Design the plate that lies on the back of a right hand, 80 mm wide, in a wrist-stretching splint. All positions are from the wrist axis, hand straight, at the longest setting. It turns 90° each way on two 6 mm posts in forearm ears, 76 mm apart over their bosses, which stop it at full flexion; three settings must cover 21 mm of hand length. The posts' ends are 82.9 mm apart, and screws with 9.4 mm flanges close them. A 3 mm steel arm rocks in its middle on a bush 5 mm thick and 12 mm long, 25 mm forward and 13 mm up, and rests on another 32.2 mm forward and 24.4 mm up; for the two shorter settings both go 12.5 mm further forward in the plate. A strap pulls the arm's rear end, 2 mm behind the axis and 26 mm up, toward the elbow with 115 N, rising at full flexion to 322 N, or to 370 N in the middle setting. M4 screws clamp four finger arms 112 to 132 mm forward, and a knob with an M4 stud clamps a thumb arm 55 mm forward, 61 mm sideways and 17 mm up, splayed 45° and rolled 25°. Each arm carries 6 N. Webbing 1.5 mm thick and 30 mm wide crosses under the finger arms, 91 mm forward, and is held by hook tape of 50 by 25 by 0.8 mm. Sweat; 2,000 yearly.

Links, horn, seats and thumb lobe point in many directions, so one moulding replaces a riveted assembly. PA6-GF30 gives the stiffness.

The steel arm's pull sets the structure. It enters through a horn 11.8 mm wide with a 3.2 mm slot. The 12 mm bushes stand slightly proud, so their screws don't squeeze the horn. Two 3.5 mm cross ribs, 11 mm deep from the deck's top, carry the load to the side links, and 3 mm diagonals take the twist. The deck is 4.4 mm thick there and 3 mm elsewhere, but only 2.2 mm under the hook tape. The ribs are estimated at 71 MPa under 322 N at full flexion, still to be tested; the test must also cover the middle setting's 370 N.

Each link has three seats 10.5 mm apart. The necks between them are 5 mm wide, to keep a 6 mm post from slipping across; under the strap's pull that is still to be tested. A ledge inside each link meets the ear at full flexion. Its underside lies 9.5 mm from the axis, as far as the ear bulges; at 9 mm the two shorter settings would stop at 86°, 4° too soon. Only a lip along its rear 1 mm reaches down to 9 mm, since the longest setting would otherwise stop at 93°. The little finger's link is 11.3 mm high above the axis, which keeps the ledge 1.8 mm thick. The rear rib is bevelled toward that link, by up to 4.7 mm, since at its full depth it would meet the ear at 78° in the shortest setting. The ribs' estimate leaves the bevel out, so the test must cover that end too.

The finger seats stand 2 mm proud, which leaves room for the webbing. The deck is crowned at 200 mm radius. Slides form the links' faces; the slanting screw holes are drilled in a jig.

CAD program (FreeCAD, mm):

```python
"""Hand plate. The origin lies on the wrist axis, midway between the ears: forward is -x, z is up, and the thumb lies toward -y.
The strap's mount is the steel arm, and the hand strap is the webbing."""

import math
import FreeCAD as App
import Part
from FreeCAD import Vector

DRAFT, LEAD_IN = 1, 0.3
M4_CLEAR = 4.3
EAR_OUT = 37.5
EAR_THICK = 4
PIVOT_BORE = 6.2
POST_LENGTH = 8
THRUST = 0.5
POST_SEAT = EAR_OUT - EAR_THICK - 0.05
MOUNT_X = -25
MOUNT_Z = 13
MOUNT_THICK = 3
BUSH_D = 5
BUSH_LENGTH = 12
MOUNT_STOP = (13.5, 122)  # the stop's distance from the axle, and its degrees
HORN_STEP = 12.5  # axle and stop go into the horn's front holes when the second or third pivot seat is in use
HORN_HALF, HORN_BORE = BUSH_LENGTH / 2 - 0.1, BUSH_D + 0.05
HORN_RIM, HORN_HUB, HORN_END, HORN_NOSE = 6, 5.4, -54.5, (-62, 17)
DECK_TOP, DECK_R, CROWN_Y = 18.3, 200, -10  # the deck is crowned across the hand
DECK, SKIRT_DEPTH, SKIRT, DECK_EDGE = 3, 7.5, 2.4, 2.5
PLATE_END = -41.5  # clear of the forearm's part in all three pivot seats, and of the horn's screws
PLATE_OUTLINE = [(PLATE_END - 4, 36.6, 4), (-110, 32.5, 10), (-122, 4, 19), (-125, -25, 16), (PLATE_END - 4, -36.6, 4)]
BEAM_THICK, BEAM_END, BEAM_RAMP = 4.4, -84.5, 4  # the deck is thicker round the strap's horn
BEAM_RIB, BEAM_DIAGONAL, BEAM_DEPTH, BEAM_CORNER = 3.5, 3, 11, 1  # two cross ribs and their diagonals carry the horn's load to the links
BEAM_BEVEL = 6  # the height at which the bevel under the rear rib meets the plate's end
FLANGE_IN, FLANGE, RIM_OUT, RIM_R, RIM_SLOPE = EAR_OUT + THRUST + 0.1, 3, 43.5, 9, 8
FLANGE_R, FLANGE_FRONT, FLANGE_KNEE, FLANGE_TOP, BRACE_END = 10.5, -31, (-12, 3), {-1: 15, 1: 11.3}, -74
STOP_X, STOP_Z, STOP_IN = -12.3, 9.5, 34.5  # the ears meet a ledge inside each link at full flexion
STOP_LIP = (1, 0.5)  # length and depth of the lip under the ledge's rear edge, which stops the longest setting
SCALLOPS, SCALLOP_PITCH, SCALLOP_D, SCALLOP_WAIST, SCALLOP_NECK, SCALLOP_FLOOR = 3, 10.5, 10.8, 7.6, 5, POST_SEAT + POST_LENGTH - 0.15
SCALLOP_SPAN = (SCALLOPS - 1) * SCALLOP_PITCH
SEAT_D, SEAT_RISE, NUT_POCKET, NUT_RIB = 12, 2, (7.2, 9.8, 2.5), (2, 8, 3.5)
THUMB_AT, THUMB_SPLAY, THUMB_ROLL = (-55, -61, 17), 45, 25
LOBE_OUTLINE = [(-39, -48, 4), (-49, -33, 4), (-69, -33, 4), (-60, -62, 16), (-51.5, -69, 19.5)]
LOBE_TOP, LOBE_ROOF, LOBE_SINK, LOBE_DEPTH, LOBE_EDGE = 16.8, 2, 1.5, 6, 1
LOBE_DISH, DISH_DEPTH, DISH_SLOPE = [(-15, -10, 1.5), (-1, -17, 11), (9, -14.5, 6)], 1.2, 30
HOOK_STRIP = (50, 25, 0.8)
HAND_STRAP_X = -91
FINGERS = {"index": (-123, -33), "middle": (-132, -9), "ring": (-121, 16), "little": (-112, 35)}
X_AXIS, Y_AXIS, Z_AXIS = Vector(1, 0, 0), Vector(0, 1, 0), Vector(0, 0, 1)
THUMB = App.Placement(Vector(*THUMB_AT), App.Rotation(Z_AXIS, THUMB_SPLAY) * App.Rotation(X_AXIS, THUMB_ROLL))


def polar(radius, degrees, centre=(0, 0)):
    return centre[0] + radius * math.cos(math.radians(degrees)), centre[1] + radius * math.sin(math.radians(degrees))


def belt(wheels):
    """The straight runs of a line laid round the wheels: start, end and heading of each."""
    runs = []
    for (x0, y0, r0), (x1, y1, r1) in zip(wheels, [*wheels[1:], wheels[0]]):
        heading = math.degrees(math.atan2(y1 - y0, x1 - x0) - math.asin((r1 - r0) / math.hypot(x1 - x0, y1 - y0)))
        runs.append((polar(r0, heading - 90, (x0, y0)), polar(r1, heading - 90, (x1, y1)), heading))
    return runs


def wrap(heading_in, heading_out):
    """Degrees that the line turns on a wheel."""
    return (heading_out - heading_in) % 360


def edges_round(wheels):
    runs = belt(wheels)
    edges = []
    for k, (start, end, heading) in enumerate(runs):
        x, y, r = wheels[k]
        if r:
            before = runs[k - 1]
            middle = polar(r, before[2] - 90 + wrap(before[2], heading) / 2, (x, y))
            edges.append(Part.Arc(Vector(*before[1], 0), Vector(*middle, 0), Vector(*start, 0)).toShape())
        edges.append(Part.LineSegment(Vector(*start, 0), Vector(*end, 0)).toShape())
    return edges


def outline(wheels, inset=0):
    return Part.Face(Part.Wire(edges_round([(x, y, r - inset) for x, y, r in wheels])))


def rounded(length, width, radius):
    """The wheels of a rounded rectangle."""
    x, y = length / 2 - radius, width / 2 - radius
    return [(x, -y, radius), (x, y, radius), (-x, y, radius), (-x, -y, radius)]


def drafted(wheels, height, slope, inset=0):
    """An outline drawn up or down from z = 0, which shrinks by the slope in degrees."""
    start = outline(wheels, inset).OuterWire
    end = outline(wheels, inset + abs(height) * math.tan(math.radians(slope))).OuterWire
    return Part.makeLoft([start, end.translated(Vector(0, 0, height))], True, True)


def across(profile, start=-60, end=60):
    """A profile in the XZ plane, drawn straight out from one y to another."""
    return profile.rotated(Vector(), X_AXIS, 90).translated(Vector(0, start, 0)).extrude(Vector(0, end - start, 0))


def along(points, start, end):
    """A polygon of y and z, drawn straight out from one x to another."""
    corners = [Vector(start, y, z) for y, z in points]
    return Part.Face(Part.makePolygon(corners + corners[:1])).extrude(Vector(end - start, 0, 0))


STOP_AT = polar(*MOUNT_STOP)
HORN_HOLES = [(MOUNT_X + x - shift, MOUNT_Z + z) for shift in (0, HORN_STEP) for x, z in ((0, 0), STOP_AT)]
HORN_SIDE = [(*HORN_HOLES[0], HORN_HUB), (*HORN_HOLES[1], HORN_RIM), (*HORN_HOLES[3], HORN_RIM), (*HORN_NOSE, 0), (PLATE_END - BEAM_RIB, MOUNT_Z + 1, 0),
             (PLATE_END - BEAM_RIB, MOUNT_Z - HORN_HUB, 0)]


def under_lobe(depth):
    """All that lies more than depth under the thumb arm's seat."""
    return Part.makeBox(200, 200, 100, Vector(-100, -100, -100 - depth)).transformed(THUMB.toMatrix())


def on_deck(x, y, rise=0):
    """The frame that stands square on the crowned deck."""
    turn = App.Rotation(X_AXIS, -math.degrees(math.asin((y - CROWN_Y) / DECK_R)))
    return App.Placement(Vector(x, CROWN_Y, DECK_TOP - DECK_R) + turn.multVec(Vector(0, 0, DECK_R + rise)), turn)


def under_deck(depth):
    """All that lies more than depth under the deck's top."""
    cylinder = Part.makeCylinder(DECK_R - depth, 400, Vector(0, 0, -200))
    return cylinder.rotated(Vector(), Y_AXIS, 90).translated(Vector(0, CROWN_Y, DECK_TOP - DECK_R))


def tray(wheels, inset, top=20):
    """A drafted block on an outline."""
    return drafted(wheels, top + 15, DRAFT, inset - 25 * math.tan(math.radians(DRAFT))).translated(Vector(0, 0, -15))


def beam():
    """A truss of ribs under the deck's rear edge, from link to link. On each side of the horn a V of diagonals takes the mount's twist."""
    length, window = PLATE_END - HORN_END + BEAM_RIB, FLANGE_IN - HORN_HALF - 0.5
    apex, reach = (length + BEAM_DIAGONAL) / 2 - BEAM_RIB, (window + BEAM_DIAGONAL) / 2
    # Centres of the pockets' rounded corners, between the ribs and the diagonals
    x, y = length / 2 - BEAM_RIB - BEAM_CORNER, window / 2 - BEAM_CORNER
    clear = (BEAM_DIAGONAL / 2 + BEAM_CORNER) * math.hypot(2 * apex, reach)
    gap_x, gap_y, steep = clear / reach, clear / (2 * apex), reach / (2 * apex)
    tip, wide = apex - gap_x, steep * (apex + x) - gap_y
    low, far = steep * (apex - x) + gap_y, apex - y / steep + gap_x
    pockets = [[(tip, 0), (-x, wide), (-x, -wide)],
               [(x, low), (x, y), (far, y)],
               [(x, -low), (far, -y), (x, -y)]]

    width = 2 * FLANGE_IN + FLANGE
    ends = []
    for inset, z in ((0, 0), (DECK_TOP * math.tan(math.radians(DRAFT / 2)), -DECK_TOP)):
        corner = Vector(inset - length / 2, inset - width / 2, z)
        ends.append(Part.makePlane(length - 2 * inset, width - 2 * inset, corner).OuterWire)
    ribs = Part.makeLoft(ends, True, True)
    for side in (-1, 1):
        for corners in pockets:
            pocket = drafted([(*corner, BEAM_CORNER) for corner in corners], -DECK_TOP, -DRAFT / 2)
            ribs = ribs.cut(pocket.translated(Vector(0, side * (FLANGE_IN + HORN_HALF - 0.3) / 2, 0)))
    return ribs.translated(Vector(PLATE_END - length / 2 - 0.1, 0, DECK_TOP)).cut(under_deck(BEAM_DEPTH))


def plate_room():
    """The hollow under deck and lobe, with the pockets of the arms' nuts."""
    lobe = tray(LOBE_OUTLINE, SKIRT, LOBE_TOP - LOBE_ROOF).common(under_lobe(LOBE_SINK + DECK))
    # Two ribs keep the knob's nut from turning
    for side in (-1, 1):
        corner = Vector(side * (NUT_POCKET[0] + NUT_RIB[0]) / 2 - NUT_RIB[0] / 2, -NUT_RIB[1] / 2, 1 - LOBE_SINK - DECK)
        rib = Part.makePlane(NUT_RIB[0], NUT_RIB[1], corner).transformed(THUMB.toMatrix())
        lobe = lobe.cut(rib.extrude(Vector(0, 0, -NUT_RIB[2])))

    axis = Vector(0, CROWN_Y, DECK_TOP - DECK_R)
    profile = [(0, 0), (0, DECK_R - BEAM_THICK), (BEAM_END, DECK_R - BEAM_THICK), (BEAM_END - BEAM_RAMP, DECK_R - DECK),
               (-200, DECK_R - DECK), (-200, 0), (0, 0)]
    ceiling = Part.Face(Part.makePolygon([axis + Vector(x, 0, -r) for x, r in profile])).revolve(axis, X_AXIS, 360)

    room = tray(PLATE_OUTLINE, SKIRT).common(ceiling)
    room = room.fuse(lobe).removeSplitter().cut(beam())
    for x, y in FINGERS.values():
        pocket = outline(rounded(*NUT_POCKET)).transformed(on_deck(x, y, SEAT_RISE - DECK).toMatrix())
        room = room.fuse(pocket.extrude(Vector(0, 0, -SKIRT_DEPTH - 4)))
    return room.removeSplitter()


def skirt_z(side):
    return on_deck(0, side * (FLANGE_IN + FLANGE + 1.5), -SKIRT_DEPTH).Base.z


def link_outline(side, front=FLANGE_FRONT):
    """A link's side, cut off at this x; it tapers into the deck's skirt."""
    top, (knee_x, knee_r) = FLANGE_TOP[side], FLANGE_KNEE
    face = outline([(0, 0, FLANGE_R), (knee_x, top - knee_r, knee_r), (BRACE_END, top, 0), (BRACE_END, skirt_z(side), 0), (-SCALLOP_SPAN, -0.3, RIM_R + 0.6)])
    return face.common(Part.makePlane(100, 100, Vector(front, -50, 0))).Faces[0]


def hinge_link(side):
    """A flange with a raised oval rim, a brace to the deck and a ledge for the ear."""
    lean, top, skirt = math.tan(math.radians(DRAFT / 2)), FLANGE_TOP[side], skirt_z(side)
    outside = [(lean * abs(z - skirt) - FLANGE_IN - FLANGE + 0.1, z) for z in (top, skirt, -FLANGE_R)]
    brace = along([(-FLANGE_IN + 1, -FLANGE_R), (-FLANGE_IN + 1, top), *outside], BRACE_END, FLANGE_FRONT + 1)
    brace = brace.common(across(link_outline(side, BRACE_END)))

    link = across(link_outline(side), -FLANGE_IN - FLANGE, 1 - FLANGE_IN).fuse(brace).removeSplitter()
    inside = [(lean * z - FLANGE_IN, z) for z in (20, -20)]
    link = link.cut(along([*inside, (0, -20), (0, 20)], BRACE_END - 1, 1 - BRACE_END))
    ledge = along([(-FLANGE_IN - 1, STOP_Z), (-STOP_IN, STOP_Z), (-STOP_IN, min(FLANGE_TOP.values())), (0.3 - FLANGE_IN, top), (-FLANGE_IN - 1, top)],
                  STOP_X, PLATE_END - SKIRT + 0.3)
    lip = Part.makeBox(STOP_LIP[0], FLANGE_IN + 1 - STOP_IN, 2 * STOP_LIP[1],
                       Vector(STOP_X - STOP_LIP[0], -FLANGE_IN - 1, STOP_Z - STOP_LIP[1]))
    rim = drafted([(0, 0, RIM_R), (-SCALLOP_SPAN, 0, RIM_R)], RIM_OUT - FLANGE_IN - FLANGE, RIM_SLOPE)
    rim = rim.rotated(Vector(), X_AXIS, 90).translated(Vector(0, -FLANGE_IN - FLANGE, 0))
    link = link.fuse(ledge).fuse(lip).fuse(rim).removeSplitter()
    return link.mirror(Vector(), Y_AXIS) if side > 0 else link


def horn():
    """The lug for the strap's mount, drafted both ways from the axle's height."""
    side = [(HORN_HALF - abs(z) * math.tan(math.radians(DRAFT / 2)), MOUNT_Z + z) for z in (-20, 0, 20)]
    lug = along([*side, *((-y, z) for y, z in side[::-1])], 0, BEAM_END)
    return lug.common(across(outline(HORN_SIDE)))


def horn_slot():
    """The strap mount's slot, which the core forms from below."""
    top = MOUNT_Z + STOP_AT[1] + HORN_RIM + 1
    slot = drafted(rounded(-HORN_END, MOUNT_THICK + 0.2, 0.8), -top, -DRAFT / 2)
    return slot.translated(Vector(HORN_END / 2, 0, top))


def scallops():
    """Three seats for the pivot in each link, which set the distance from wrist to hand."""
    seats = []
    for start, d, neck in ((FLANGE_IN - 0.5, PIVOT_BORE, SCALLOP_NECK), (SCALLOP_FLOOR, SCALLOP_D, SCALLOP_WAIST)):
        seats.append(Part.makeBox(SCALLOP_SPAN, RIM_OUT - start, neck, Vector(-SCALLOP_SPAN, -RIM_OUT, -neck / 2)))
        for k in range(SCALLOPS):
            seats.append(Part.makeCylinder(d / 2, RIM_OUT - start, Vector(-k * SCALLOP_PITCH, -start, 0), Vector(0, -1, 0)))
    part = seats[0].multiFuse(seats[1:]).removeSplitter()
    return [part, part.mirror(Vector(), Y_AXIS)]


def hook_strip(play=0):
    """The hook tape that lies sunk in the deck, under the hand strap."""
    length, width, thick = HOOK_STRIP
    strip = Part.makeBox(width + 2 * play, length + 2 * play, 10,
                         Vector(HAND_STRAP_X - width / 2 - play, CROWN_Y - length / 2 - play, DECK_TOP - 5))
    return strip.cut(under_deck(thick)).common(under_deck(-play))


def plate_skin():
    """Deck and thumb lobe before they are hollowed."""
    lobe = tray(LOBE_OUTLINE, 0, LOBE_TOP).common(under_lobe(LOBE_SINK)).Solids[0]
    lobe = lobe.makeFillet(LOBE_EDGE, [e for e in lobe.Edges if not isinstance(e.Curve, Part.Line)
                                       and e.BoundBox.ZMin > -2 and e.CenterOfMass.y < -50])
    below = Part.makeBox(300, 300, 100, Vector(-200, -200, LOBE_TOP - SKIRT_DEPTH - 100))
    lobe = lobe.cut(under_lobe(LOBE_SINK + LOBE_DEPTH).common(below))
    # Dish in the lobe's face, and the thumb arm's seat
    dish = drafted(LOBE_DISH, -DISH_DEPTH, DISH_SLOPE).translated(Vector(0, 0, -LOBE_SINK))
    lobe = lobe.cut(dish.transformed(THUMB.toMatrix()))
    seat = Part.makeCone(SEAT_D / 2 + 2.4, SEAT_D / 2, 4.5, Vector(0, 0, -4.5))
    lobe = lobe.fuse(seat.transformed(THUMB.toMatrix())).removeSplitter()

    skin = tray(PLATE_OUTLINE, 0).common(under_deck(0)).Solids[0]
    skin = skin.makeFillet(DECK_EDGE, max(skin.Faces, key=lambda f: f.CenterOfMass.z).Edges)
    skin = skin.cut(under_deck(SKIRT_DEPTH)).fuse(lobe).removeSplitter()
    # Seats of the finger arms, which leave room for the hand strap
    for x, y in FINGERS.values():
        seat = Part.makeCone(SEAT_D / 2 + 0.4, SEAT_D / 2 - 0.6, 4, Vector(0, 0, -4))
        skin = skin.fuse(seat.transformed(on_deck(x, y, SEAT_RISE).toMatrix()))
    return skin.removeSplitter().cut(hook_strip(0.3))


def clamp_seats():
    return [*(on_deck(x, y, SEAT_RISE) for x, y in FINGERS.values()), THUMB]


def plate_moulding():
    plate = plate_skin().cut(plate_room())
    for side in (-1, 1):
        plate = plate.fuse(hinge_link(side))
    plate = plate.removeSplitter()
    plate = plate.fuse(beam().common(under_deck(DECK))).removeSplitter()
    # A bevel under the rear rib clears the little finger's ear in the shortest setting
    corners = [(PLATE_END + 1, BEAM_BEVEL + 1), (PLATE_END - 9, BEAM_BEVEL - 9), (PLATE_END + 1, BEAM_BEVEL - 9), (PLATE_END + 1, BEAM_BEVEL + 1)]
    bevel = Part.Face(Part.makePolygon([Vector(x, 0, z) for x, z in corners]))
    plate = plate.cut(bevel.extrude(Vector(0, EAR_OUT + THRUST, 0)))
    for seats in scallops():
        plate = plate.cut(seats)
    return plate.fuse(horn()).removeSplitter().cut(horn_slot())


def countersunk(radius, depth):
    """A hole down from z = 0 with a lead-in, open above."""
    sink = radius + LEAD_IN
    profile = [(0, -depth), (radius, -depth), (radius, -LEAD_IN), (sink, 0), (sink, depth), (0, depth), (0, -depth)]
    return Part.Face(Part.makePolygon([Vector(x, 0, z) for x, z in profile])).revolve(Vector(), Z_AXIS, 360)


plate = plate_moulding()
for seat in clamp_seats():
    plate = plate.cut(countersunk(M4_CLEAR / 2, 2 * DECK).transformed(seat.toMatrix()))
for x, z in HORN_HOLES:
    place = App.Placement(Vector(x, HORN_HALF, z), App.Rotation(X_AXIS, -90))
    plate = plate.cut(countersunk(HORN_BORE / 2, BUSH_LENGTH).transformed(place.toMatrix()))

result = plate.removeSplitter()
Part.show(result)
```
